- Closes the drive end of a small servo motor, carries its front bearing and bolts it to the machine. 12,000 a year.
- Datum: mounting face, rearward positive.
- Machine: pilot 40 j6, 2.5 high; four M5 screws on a 63 circle at 45°, heads behind the flange.
- Bearing 12 × 28 × 8 from 8 to 16, held both ways, with a DIN 472 ring behind it. A shaft ring ahead of it, whose lugs reach 9 mm from the axis, is fitted from the front.
- Optional seal 12 × 22 × 5, from 0.5 to 5.5.
- Housing: 55 square, its four corners cut back to 17.2 from the centre lines, inside radius 5, to clear the M5 heads; face at 9, bore 49, O-ring 47 × 1. M3 threads at radius 27.2, at 32° and every 90°; a 2.5 dowel at radius 27.2, 58°, stands 2.2 proud.
- Coil ends begin at 20.5.
- Load: 393 N across the bearing, 4.1 N m of reaction, about 100 °C.

The part combines a flange, a pilot, a bearing hub and a spigot, all round one axis. At 12,000 a year that is a die-casting in A380, turned on both sides so that pilot, bearing seat and spigot are true to each other, then drilled and painted.

The hub is 34 mm outside, leaving 3 mm round the bearing, and ends at 19.5, 1 mm short of the coil ends. Four pockets between hub and spigot keep the walls even for casting; their floor lies 4 mm behind the mounting face. The 3 mm ribs between them point at the mounting screws. Blind cored holes relieve the thick corners, and one is drilled out to 2.6 for the dowel.

The M3 heads sit in counterbores 3.5 deep, 0.5 below the mounting face. The seal's recess ends at 5.5. Behind it a 20 mm throat lets the shaft's retaining ring through. The spigot's groove squeezes the O-ring by about 20%.

The model, in build123d:

```python
"""Front shield."""

import math
from build123d import *

HALF = 27.5
FLANGE_DRAFT = 1
CORE_DRAFT = 2
CAST_FILLET = 0.6
STOCK = 0.5  # on the machined faces of castings
LEAD_IN = 0.4
SLIP = 0.04  # play of a spigot, off its diameter
FLANGE_T, FLANGE_R = 9, 4
BOLT_CIRCLE, BOLT_HOLE = 63, 5.8
PILOT_D, PILOT_H = 40, 2.5
SEAL_D, SEAL_FLOOR, THROAT_D = 22, 5.5, 20  # takes a DIN 3760 seal 12 x 22 x 5, wholly on the shaft's land
FRONT_BEARING, FRONT_BEARING_AT = (12, 28, 8), 8  # 6001: bore, outside, width
FRONT_HUB_D, FRONT_HUB_END, BEARING_RELIEF_D = 34, 19.5, 24
BORE_RING_GROOVE, BORE_RING_T, BORE_RING_PLAY = (29.4, 1.3), 1.2, 0.06  # DIN 472 28 x 1.2
FRONT_SPIGOT_IN, FRONT_POCKET_FLOOR, RIB = 43, 4, 3
SPIGOT_L = 4.5
ORING_GROOVE = (0.78, 1.5)
ORING_FROM = 1.4
FRONT_SCREWS = [(27.2, 32 + 90 * k) for k in range(4)]  # radius, angle
FRONT_SCREW_SEAT = 3.5
CORNER_CORES, CORNER_CORE = [(r, 90 - a) for r, a in FRONT_SCREWS], (2.5, 6.5)  # diameter, depth
FRONT_BORE = 49
DOWEL_L = 8
DOWEL_HOLE = 2.6
COVER_SCREWS = [(28.6, a) for a in (30, 120, 240, 330)]
DOWELS = CORNER_CORES[0], COVER_SCREWS[0]  # front, rear
SCREW = {2: (3.8, 2, 1.5, 2.4, 4.4), 2.5: (4.5, 2.5, 2, 2.9, 5), 3: (5.5, 3, 2.5, 3.4, 6.5)}  # each head has more room than its shank


def polar(radius, angle):
    return radius * math.cos(math.radians(angle)), radius * math.sin(math.radians(angle))


def slope(angle):
    return math.tan(math.radians(angle))


def on_circle(places, z=0):
    return [(*polar(*p), z) for p in places]


def half_section(*points, plane=Plane.XZ):
    """The (radius, z) outline of a round piece."""
    with BuildSketch(plane) as sketch:
        Polygon(*points, align=None)
    return sketch.sketch


def roots(casting, *rings):
    """A casting's inside corners that run round its axis, each given as (radius, z)."""
    return [e for e in casting.edges().filter_by(GeomType.CIRCLE) if any(abs(e.radius - r) + (e.arc_center - Vector(0, 0, z)).length < 0.01 for r, z in rings)]


def spigot_edge(d, root, way):
    """A spigot's outside, from its root to its tip, with the O-ring's groove and a lead-in."""
    r, (depth, width) = (d - SLIP) / 2, ORING_GROOVE
    steps = [(r, 0), (r, ORING_FROM), (r - depth, ORING_FROM), (r - depth, ORING_FROM + width), (r, ORING_FROM + width), (r, SPIGOT_L - LEAD_IN), (r - LEAD_IN, SPIGOT_L)]
    return [(x, root + way * z) for x, z in steps]


def front_shield_casting():
    hub, spigot_end, face = FRONT_HUB_D / 2, FLANGE_T + SPIGOT_L + STOCK, FLANGE_T + STOCK
    pilot, seat, lean = PILOT_D / 2 + STOCK, FRONT_BEARING[1] / 2 - STOCK, slope(CORE_DRAFT)
    front, back = -PILOT_H - STOCK, FRONT_HUB_END + STOCK
    with BuildPart() as casting:
        with BuildSketch(Plane.XY.offset(face)):
            RectangleRounded(2 * HALF, 2 * HALF, FLANGE_R)
        extrude(amount=-face - STOCK, taper=FLANGE_DRAFT)
        revolve(half_section((0, front), (pilot - lean * PILOT_H, front), (pilot, -STOCK), (0, -STOCK)), Axis.Z)
        revolve(half_section((0, face), (FRONT_BORE / 2 + STOCK, face), (FRONT_BORE / 2 + STOCK - lean * SPIGOT_L, spigot_end),
                             (hub, spigot_end), (hub - lean * (back - spigot_end), back), (0, back)), Axis.Z)
        # four pockets between hub and spigot leave four ribs
        with BuildSketch(Plane.XY.offset(spigot_end)) as pockets:
            Circle(FRONT_SPIGOT_IN / 2)
            Circle(hub, mode=Mode.SUBTRACT)
            with PolarLocations(0, 2, 45, 180):
                Rectangle(2 * HALF, RIB, mode=Mode.SUBTRACT)
            fillet(pockets.vertices(), 1.5)
        extrude(amount=FRONT_POCKET_FLOOR - spigot_end, taper=CORE_DRAFT + 1, mode=Mode.SUBTRACT)
        fillet(casting.edges().filter_by_position(Axis.Z, FRONT_POCKET_FLOOR - 0.01, FRONT_POCKET_FLOOR + 0.01), CAST_FILLET)
        shoulder, seal = FRONT_BEARING_AT - STOCK + 1, SEAL_FLOOR - STOCK
        revolve(half_section((0, front), (SEAL_D / 2 - STOCK + 0.2, front), (SEAL_D / 2 - STOCK - 0.1, seal), (THROAT_D / 2 - STOCK, seal),
                             (THROAT_D / 2 - STOCK + 0.2, shoulder), (seat - 0.3, shoulder), (seat + 0.2, back), (0, back)), Axis.Z, mode=Mode.SUBTRACT)
        fillet(roots(casting, (pilot, -STOCK), (FRONT_BORE / 2 + STOCK, face), (seat - 0.3, shoulder), (SEAL_D / 2 - STOCK - 0.1, seal)), CAST_FILLET)
        # cored leads for the mounting holes and counterbores, and a blind hole in each thick corner
        down, up = (Align.CENTER, Align.CENTER, Align.MAX), (Align.CENTER, Align.CENTER, Align.MIN)
        with Locations((0, 0, -STOCK)):
            with PolarLocations(BOLT_CIRCLE / 2, 4, 45):
                Cone(BOLT_HOLE / 2 - 0.2, BOLT_HOLE / 2 - 0.7, face + STOCK, align=up, mode=Mode.SUBTRACT)
            with Locations(*on_circle(FRONT_SCREWS)):
                Cone(SCREW[3][4] / 2 - 0.3, SCREW[3][4] / 2 - 0.55, FRONT_SCREW_SEAT, align=up, mode=Mode.SUBTRACT)
        with Locations(*on_circle(CORNER_CORES, face)):
            Cone(CORNER_CORE[0] / 2 - 0.3, CORNER_CORE[0] / 2, CORNER_CORE[1], align=down, mode=Mode.SUBTRACT)
    return casting.part


def front_shield_bore():
    seat, behind = FRONT_BEARING[1] / 2, FRONT_BEARING_AT + FRONT_BEARING[2]
    groove, width = BORE_RING_GROOVE
    start = behind + BORE_RING_T + BORE_RING_PLAY - width
    return [(SEAL_D / 2 + LEAD_IN, -PILOT_H), (SEAL_D / 2, -PILOT_H + LEAD_IN), (SEAL_D / 2, SEAL_FLOOR), (THROAT_D / 2, SEAL_FLOOR),
            (THROAT_D / 2, FRONT_BEARING_AT - 0.5), (BEARING_RELIEF_D / 2, FRONT_BEARING_AT - 0.5), (BEARING_RELIEF_D / 2, FRONT_BEARING_AT), (seat, FRONT_BEARING_AT),
            (seat, start), (groove / 2, start), (groove / 2, start + width), (seat, start + width), (seat, FRONT_HUB_END - LEAD_IN), (seat + LEAD_IN, FRONT_HUB_END)]


far, pilot = 2 * HALF, PILOT_D / 2
with BuildPart() as shield:
    add(front_shield_casting())
    # all that the lathe leaves: pilot, flange faces, spigot, hub and bore
    revolve(half_section(*front_shield_bore()[::-1], (pilot - LEAD_IN, -PILOT_H), (pilot, -PILOT_H + LEAD_IN), (pilot, 0), (far, 0), (far, FLANGE_T),
                         *spigot_edge(FRONT_BORE, FLANGE_T, 1), (FRONT_HUB_D / 2 + 0.5, FLANGE_T + SPIGOT_L), (FRONT_HUB_D / 2 + 0.5, FRONT_HUB_END)), Axis.Z, mode=Mode.INTERSECT)
    with PolarLocations(BOLT_CIRCLE / 2, 4, 45):
        Hole(BOLT_HOLE / 2)
    with Locations(*[Pos(p) * Rot(180, 0, 0) for p in on_circle(FRONT_SCREWS)]):
        CounterBoreHole(SCREW[3][3] / 2, SCREW[3][4] / 2, FRONT_SCREW_SEAT)
    with Locations((*polar(*DOWELS[0]), FLANGE_T)):
        Hole(DOWEL_HOLE / 2, DOWEL_L / 2)

result = shield.part
```
